Each column of a press carries a lighter tube on top that leans back by 38° and holds a cross beam. The strap backs up the welded joint between the two.

- The inner faces of column and tube lie in one plane. The column's face is 250 deep; the tube's is 200 deep. The joint is level.
- Weight of tube and half the beam: about 0.2 kN m at the joint. Allow a knock of 2 kN on the beam, 615 up the tube, while heavy parts are craned in.
- A guide rail on the column's inner face ends 125 below the joint.
- A slide with screw heads and cable clips on its back passes 49 from the plane.
- The cross beam begins 555 up the tube's centre line.
- Twenty a year, indoors.

The joint changes from a thick tube to a thin one at an angle, and its weld is hard to inspect. I want a bar that could carry the whole moment alone.

The knock gives 2 kN x 0.615 m = 1.2 kN m, and with the weight about 1.45. A section 45 wide and 35 thick has a modulus of 11,800 mm³, so it sees about 120 MPa. S355 takes that easily, and welds to both tubes.

The strap is flame-cut in one piece from 35 mm plate, with its 38° knee in the outline. A bent or mitred bar would put a bend or a second weld at the most loaded place.

It reaches 80 down the column, which leaves 45 to the rail's end, and 590 up the leaning tube from the knee. That is 529 on the tube's centre line, 26 short of the beam. Its thickness leaves 14 to the passing screw heads.

CAD program (CadQuery, mm):

```python
"""Head strap, seen from the side: x runs back from the column's front face, y up from the floor, and the joint lies at y = 2680."""

import math
import cadquery as cq

COLUMN_TOP = 2680
CRANK = 38
STRAP_T, STRAP_W, STRAP_Y, STRAP_Z, STRAP_L = 35, 45, 26, 2600, 590


def polar(radius, angle):
    return radius * math.cos(math.radians(angle)), radius * math.sin(math.radians(angle))


along, across = cq.Vector(*polar(1, 90 - CRANK)), cq.Vector(*polar(1, -CRANK))
knee = cq.Vector(STRAP_Y, COLUMN_TOP)
tip = knee + along * STRAP_L
inner_knee = (STRAP_Y + STRAP_W, COLUMN_TOP - STRAP_W * math.tan(math.radians(CRANK / 2)))

result = (
    cq.Workplane("XY")
    .polyline([(STRAP_Y, STRAP_Z), (STRAP_Y + STRAP_W, STRAP_Z), inner_knee, tip + across * STRAP_W, tip, knee])
    .close()
    .extrude(STRAP_T)
)
```
